We need the rear housing of a 16 A mains plug, which is also its grip. The shroud floor is z = 0, cable toward -z, earth toward +x. The pin carrier, 43.5 mm across to -3, has a 40 mm thread, pitch 1.5, to -14, and a 40 x 1.5 O-ring under its shoulder. A 2.2 mm locking screw must enter its slot at -9, toward -y. Terminal screws reach 17.7 mm out at -17.5; cores need 30 mm across from -26 to -55. At -69.5 a 34 mm flange squeezes the 11 mm cable's seal, 22 mm across and 5 thick, to 4; a nut with a 37 mm thread, pitch 1.5, drives it. The socket's lid hooks on at -37, 21 to 29 mm toward -x, and may take the full 150 N cable pull. IP44, -25 to +50 °C; 20,000 a year.

Up to the rear web the inside only narrows, so one unscrewing core forms chamber and thread. Injection-moulded PA6 V0 insulates and resists flame round live terminals.

A ledge at z = -14 stops the carrier hard. That fixes the O-ring's gap at 1.15 mm, a squeeze of 23%. A small boss at -9 holds the locking screw. Behind the ledge the 36.8 mm bore clears the terminal screws by 0.7 mm.

At the rear, a 2.5 mm web with a 13.8 mm hole passes the cable and backs its seal. The recess behind it is 4 mm deep, so the 5 mm seal is squeezed by a fifth once the flange meets the end face.

The lid hooks behind a horn 3.8 mm thick. With 150 N at 29 mm from the axis, the worst section, 5.4 mm deep at 27 mm, sees 300 / 18 = 17 MPa. A thumb lug and six 0.7 mm grooves help the hand pull.

The part in CadQuery (millimetres):

```python
"""Plug body."""

import cadquery as cq

DRAFT = 1
O_SEAT = 1.15
SHROUD_D = 43.5
CARRIER_FLOOR = -3
CARRIER_THREAD = 40
CARRIER_END = -14
LOCK_SCREW = cq.Plane.named("ZX", origin=(0, -24.5, -9))  # keeps the body from being unscrewed by hand
PLUG_COLLAR, PLUG_END, GLAND_THREAD, GLAND_BORE, GLAND_SEAT = 50, -69.5, 37, 30.5, -65.5
PLUG_SKIN = [(22.8, -5.5), (21.3, -32), (17.5, -59)]  # radius, z
NUT_SHOULDER = 7.5
COLLET_T = 2.5
NUT_Z = PLUG_END - COLLET_T + NUT_SHOULDER  # screwed home: its shoulder clamps the collet's flange on the body's end


def turned(*points):
    """Revolves a profile of (diameter, z) about z."""
    return (
        cq.Workplane("XZ")
        .polyline([(d / 2, z) for d, z in points])
        .close()
        .revolve(360, (0, 0, 0), (0, 1, 0))
    )


body = (
    cq.Workplane("XZ")
    .moveTo(*PLUG_SKIN[0])
    .threePointArc(PLUG_SKIN[1], PLUG_SKIN[2])
    .lineTo(GLAND_THREAD / 2, NUT_Z + 4)
    .lineTo(GLAND_THREAD / 2, PLUG_END)
    .lineTo(0, PLUG_END)
    .lineTo(0, 0)
    .lineTo(PLUG_COLLAR / 2, 0)
    .lineTo(PLUG_COLLAR / 2, -4)
    .close()
    .revolve(360, (0, 0, 0), (0, 1, 0))
)

skin = cq.Edge.makeThreePointArc(*[cq.Vector(r, 0, z) for r, z in PLUG_SKIN])
for k in range(6):  # thumb grooves
    spot = skin.positionAt(0.6 + 0.065 * k)
    groove = cq.Workplane(obj=cq.Solid.makeTorus(spot.x + 1.3, 1))
    body = body.cut(groove.rotate((0, 0, 0), (0, 0, 1), 180).translate((-1, 0, spot.z)))

lug = (  # thumb lug
    cq.Workplane("XZ")
    .polyline([(22, -0.5), (22, -5), (26, -5), (26.5, -10), (29, -10), (32, -4), (31, -0.5)])
    .close()
    .extrude(1.9, both=True)
)
horn = (  # the socket's lid hooks behind this horn
    cq.Workplane("XZ")
    .moveTo(-21.5, -15)
    .threePointArc((-23.5, -26), (-30, -36))
    .lineTo(-29, -38)
    .lineTo(-19, -37)
    .lineTo(-19, -15)
    .close()
    .extrude(1.9, both=True)
)
body = body.union(lug).union(horn)

body = body.union(cq.Workplane(LOCK_SCREW).circle(2.6).extrude(4, taper=-DRAFT))
body = body.cut(cq.Workplane(LOCK_SCREW).circle(0.9).extrude(5))

seat = CARRIER_FLOOR - O_SEAT  # for the O-ring
body = body.cut(
    turned(
        (0, 0), (SHROUD_D + 0.7, 0), (SHROUD_D + 0.6, seat), (CARRIER_THREAD, seat),
        (CARRIER_THREAD, CARRIER_END), (36.8, CARRIER_END),  # stops on the carrier's end
        (36.3, -34), (33.5, -46), (30, -58), (29.5, GLAND_SEAT + 2.5), (14, GLAND_SEAT + 2.5), (13.8, GLAND_SEAT),
        (GLAND_BORE, GLAND_SEAT), (GLAND_BORE + 0.3, PLUG_END), (0, PLUG_END),
    )
)

result = body
```
